A recliner actuator needs a quiet wheel for its 28 : 1 worm stage. The worm is polished steel, single-start and right-handed, module 1.5, pressure angle 20°, pitch diameter 15.5 mm, lead angle 5.55°. It crosses 28.85 mm from the wheel's axis. Datum: the wheel's middle plane, z toward the rear. The steel shaft is a hexagon 19 mm across flats from z −5 to 22, and round, 17 mm, from −8.5 to −5. A bearing's inner ring, 21.2 mm outside, presses at z −8.5. Room: 48 mm across between z −8.5 and 9, and 34 mm across behind that, up to z 18. The torque is 2.9 N m, 4.1 N m in a jam, at up to 125 rpm, greased for life. Our moulds can't turn a toothed ring as they open. Volume: 100,000 a year.

Acetal runs quietly on polished steel with one greasing, and the load allows it: 2.9 N m at a pitch radius of 21.1 mm is just under 140 N on the teeth, or 194 N in a jam.

The 28 teeth slant by the worm's lead angle, and our moulds can't release that. The wheel is therefore injection moulded with straight gashes, which also keep the rim from being thick, and a hob finishes the teeth. They are 14 mm wide, with 0.2 mm of backlash.

Rim, web and hub are kept thin so that they shrink evenly: 3.7 mm under the teeth, a 2.4 mm web, and a hexagonal hub with a 2 mm wall. The hub runs back to z 11, which gives 16 mm of grip on the shaft's hexagon.

In front, a round nose of 20.8 mm is bored 17.25 mm. Its 3.5 mm step lies between the bearing's inner ring and the end of the hexagon, so the wheel needs no fastener.

CAD program (build123d, mm):

```python
"""Worm wheel."""

import functools
import math
from build123d import *

DRAFT, RIB_DRAFT = 1, 0.5
MODULE, WHEEL_TEETH, PRESSURE_ANGLE, BACKLASH = 1.5, 28, 20, 0.2
WORM_X = 54
WORM_PITCH_D = 15.5
LEAD_ANGLE = math.degrees(math.asin(MODULE / WORM_PITCH_D))
WORM_LEAD = math.pi * MODULE / math.cos(math.radians(LEAD_ANGLE))
WHEEL_PITCH_D = WHEEL_TEETH * WORM_LEAD / math.pi
WHEEL_D, WHEEL_WIDTH, WHEEL_RIM_D, WHEEL_WEB = WHEEL_PITCH_D + 2 * MODULE, 14, 31, 2.4
WHEEL_HUB_WALL, WHEEL_HUB, WHEEL_NOSE_D, WHEEL_NOSE_PLAY = 2, 11, 20.8, 0.25
FRONT_BEARING, FRONT_BEARING_X = (17, 30, 7), 38.5
SHAFT_HEX = 19
SHAFT_HEX_X = 49
HEX_PLAY = 0.05


def tan(degrees):
    return math.tan(math.radians(degrees))


def polar(radius, degrees, centre=(0, 0)):
    return centre[0] + radius * math.cos(math.radians(degrees)), centre[1] + radius * math.sin(math.radians(degrees))


def level(z):
    return Plane.XY.offset(z)


def discs(d, places):
    with BuildSketch() as sketch:
        with Locations(*places):
            Circle(d / 2)
    return sketch.sketch


def drafted(sketch, start, end, draft=RIB_DRAFT, plane=Plane.XY):
    """The sketch drawn out from start to end along the plane's normal, narrowing by the draft."""
    with BuildPart() as prism:
        for face in sketch.faces():
            extrude(plane.offset(start) * face, amount=abs(end - start), dir=plane.z_dir * (end - start), taper=draft)
    return prism.part


def hexagon(flats, corner_r=0):
    """Two of its flats look along Y."""
    with BuildSketch() as sketch:
        RegularPolygon(flats / 2, 6, major_radius=False)
        if corner_r:
            fillet(sketch.vertices(), corner_r)
    return sketch.sketch


def wheel_gap():
    """One gap between involute teeth in the wheel's middle plane, about +X."""
    pitch_r, root_r = WHEEL_PITCH_D / 2, WHEEL_PITCH_D / 2 - 1.25 * MODULE
    pressure = math.atan(tan(PRESSURE_ANGLE) / math.cos(math.radians(LEAD_ANGLE)))
    base_r = pitch_r * math.cos(pressure)

    def half_angle(r):
        roll = math.acos(min(base_r / r, 1))
        return math.degrees((WORM_LEAD / 2 + BACKLASH) / WHEEL_PITCH_D + math.tan(roll) - roll - math.tan(pressure) + pressure)

    flank = [polar(r, half_angle(r)) for r in (root_r, base_r, pitch_r, WHEEL_D / 2 + 0.2)]
    other = [(x, -y) for x, y in flank]
    with BuildSketch() as gap:
        with BuildLine():
            ThreePointArc(*flank[1:])
            Line(flank[-1], other[-1])
            ThreePointArc(*other[1:])
            Polyline(other[1], other[0], flank[0], flank[1])
        make_face()
    return gap.sketch


@functools.cache
def wheel_blank():
    """Rim, web and hexagonal hub. The front bearing's inner ring holds its nose against the shaft's hexagon."""
    half, nose, hex_floor = WHEEL_WIDTH / 2, FRONT_BEARING_X + FRONT_BEARING[2] - WORM_X, SHAFT_HEX_X - WORM_X
    hub = hexagon(SHAFT_HEX + 2 * WHEEL_HUB_WALL, WHEEL_HUB_WALL)
    with BuildSketch() as pockets:
        Circle(WHEEL_RIM_D / 2)
        add(hexagon(SHAFT_HEX + 2 * WHEEL_HUB_WALL + 0.2, WHEEL_HUB_WALL), mode=Mode.SUBTRACT)
    with BuildPart() as blank:
        for face in (half, -half):
            add(drafted(discs(WHEEL_D + 0.08, [(0, 0)]), 0, face))
        add(drafted(hub, half, WHEEL_HUB, DRAFT))
        add(drafted(discs(WHEEL_NOSE_D, [(0, 0)]), -half, nose, DRAFT))
        for side in (1, -1):
            add(drafted(pockets.sketch, side * half, side * WHEEL_WEB / 2, DRAFT), mode=Mode.SUBTRACT)
        add(drafted(hexagon(SHAFT_HEX + HEX_PLAY), hex_floor, WHEEL_HUB, -RIB_DRAFT), mode=Mode.SUBTRACT)
        add(drafted(hexagon(SHAFT_HEX + 1.2), WHEEL_HUB, WHEEL_HUB - 0.6, 45), mode=Mode.SUBTRACT)
        add(drafted(discs(FRONT_BEARING[0] + WHEEL_NOSE_PLAY, [(0, 0)]), nose, hex_floor, -RIB_DRAFT), mode=Mode.SUBTRACT)
    return blank.part


WHEEL_TWIST = math.degrees(WHEEL_WIDTH * tan(LEAD_ANGLE) / (WHEEL_PITCH_D / 2))

with BuildPart() as gap:
    for share in (-0.6, 0, 0.6):
        with BuildSketch(level(share * WHEEL_WIDTH)):
            add(wheel_gap(), rotation=share * WHEEL_TWIST)
    loft()
with BuildPart() as wheel:  # its slanted teeth are finished by hobbing, for want of a mould whose ring turns as it opens
    add(wheel_blank())
    with PolarLocations(0, WHEEL_TEETH, start_angle=90):
        add(gap.part, mode=Mode.SUBTRACT)

result = wheel.part
```
